- Base plate of a travelling dosing head. 100 a year.
- Datum: head centre, travel along x.
- Below: four guide blocks at (±70, ±105), each with M3 threads on 20 x 25 mm; a hot block with M5 threads at (±20, ±78) and (±56, ±78), and 6 mm dowels at (±76, 0) and (0, 78). The hot block grows; its centre must not move.
- Above: four 16 mm posts at (±96, ±50) with M8 end threads; a drive arm with M5 screws at (30, 96) and (30, 113); a sensor bracket with M4 screws at (±8, -90).
- Passing through: 100 plungers within 132 mm square; a cable conduit 20 mm across at (97, 0); an 18 mm knob at (-98, 0) that slides 5.5 mm toward -y.
- The fixed housing of the drive's bearings, which the plate travels past, limits y to 125 mm.
- Load: up to 4 kN, pulling the posts up and the hot block down.

Posts and hot block pull the plate apart, so bending sets its thickness. Each side along x carries 2 kN from four screws to two posts. The moment at its middle is 1,000 x 96 - 500 x (56 + 20) = 58,000 N mm. A limb 54.5 mm wide and 12 mm thick, less a counterbore, has about 1,080 mm³: 54 MPa, well inside 6061-T6.

The plate measures 240 x 247 mm, with corners cut by 28 mm. A window 138 mm square passes the plungers with 3 mm to spare on each side.

Posts sit in bores 2 mm deep, which place them, and M8 screws from below hold them. These seats and the three dowel slots are milled in one set-up, so posts and needles share one centre. The slots point at that centre and let the hot block grow.

Screws to guide blocks and hot block are counterbored from above. The knob gets a slot 21 mm wide, as long as its slide needs, and the conduit a 20.5 mm hole.

The model, in CadQuery:

```python
"""Carriage."""

import cadquery as cq

BEAM_Y = 105
GLAND_HOLE = 20.5
BUSH_16 = dict(d=16, body=28, length=37, flange=48, circle=38)
ROD_SEAT = 2
BLOCK_X = 70
BLOCK_SCREWS = (20, 25)
ARM_X = 20
ARM_T = 20
ARM_SCREW_Y = (96, 113)
MARGIN_Y, BARREL_SCREW_X, DOWEL_X, DOWEL_RUN = 78, (-56, -20, 20, 56), 76, 1
CARRIAGE = (240, 247, 12)
CARRIAGE_WINDOW = 138
POST_AT = (192, 100)
HEAD_CABLE_X = 97
KEYHOLE_SHIFT = 5.5
INDEX_X = -98
INDEX_PASS = 21
SENSOR_POST_Y = -90
SENSOR_POST_SCREWS = 8
CLEAR = {3: 3.4, 4: 4.5, 5: 5.5, 6: 6.6, 8: 9}
CAP_HEAD = {3: (5.5, 2.5), 4: (7, 3), 5: (8.5, 4), 6: (10, 5), 8: (13, 6)}  # diameter, key
DOWEL_SLIP = 6.03
LEAD_IN = 0.5


def corners(w, h=None):
    return [(i * w / 2, j * (h or w) / 2) for i in (-1, 1) for j in (-1, 1)]


def round_each(centres, points):
    return [(x + u, y + v) for x, y in centres for u, v in points]


def counterbored(body, points, d):
    return body.pushPoints(points).cboreHole(CLEAR[d], CAP_HEAD[d][0] + 1, d + 0.5)


POSTS = corners(*POST_AT)
BLOCKS = corners(2 * BLOCK_X, 2 * BEAM_Y)
BARREL_SCREWS = [(x, s * MARGIN_Y) for x in BARREL_SCREW_X for s in (-1, 1)]
BARREL_DOWELS = [(-DOWEL_X, 0), (DOWEL_X, 0), (0, MARGIN_Y)]
SENSOR_POST_HOLES = [(s * SENSOR_POST_SCREWS, SENSOR_POST_Y) for s in (-1, 1)]


def dowel_slots(body):
    """All point at the middle of the needles, which so stays in place as the hot block grows."""
    for x, y in BARREL_DOWELS:
        body = (
            body.pushPoints([(x, y)])
            .slot2D(DOWEL_RUN + DOWEL_SLIP, DOWEL_SLIP, 90 if y else 0)
            .cutThruAll()
        )
    return body


t = CARRIAGE[2]
window = (
    cq.Workplane("XY")
    .rect(CARRIAGE_WINDOW, CARRIAGE_WINDOW)
    .extrude(t)
    .edges("|Z")
    .fillet(7)
)
carriage = (
    cq.Workplane("XY")
    .rect(*CARRIAGE[:2])
    .extrude(t)
    .edges("|Z")
    .chamfer(28)
    .cut(window)
    .faces(">Z")
    .workplane(origin=(0, 0, t))
)
carriage = counterbored(carriage, round_each(BLOCKS, corners(*BLOCK_SCREWS)), 3)
carriage = counterbored(carriage, BARREL_SCREWS, 5)
carriage = dowel_slots(carriage)
carriage = (
    carriage.pushPoints([(INDEX_X, -KEYHOLE_SHIFT / 2)])
    .slot2D(KEYHOLE_SHIFT + INDEX_PASS, INDEX_PASS, 90)
    .cutThruAll()
    .pushPoints(POSTS)
    .cboreHole(CLEAR[8], BUSH_16["d"], ROD_SEAT)
    .faces(">Z")
    .edges("%CIRCLE")
    .filter(lambda e: abs(e.radius() - BUSH_16["d"] / 2) < 0.01)
    .chamfer(0.3)
    .pushPoints([(ARM_X + ARM_T / 2, y) for y in ARM_SCREW_Y])
    .hole(5)
    .pushPoints(SENSOR_POST_HOLES)
    .hole(CLEAR[4])
    .pushPoints([(HEAD_CABLE_X, 0)])
    .cskHole(GLAND_HOLE, GLAND_HOLE + 2 * LEAD_IN, 90)
)

result = carriage
```
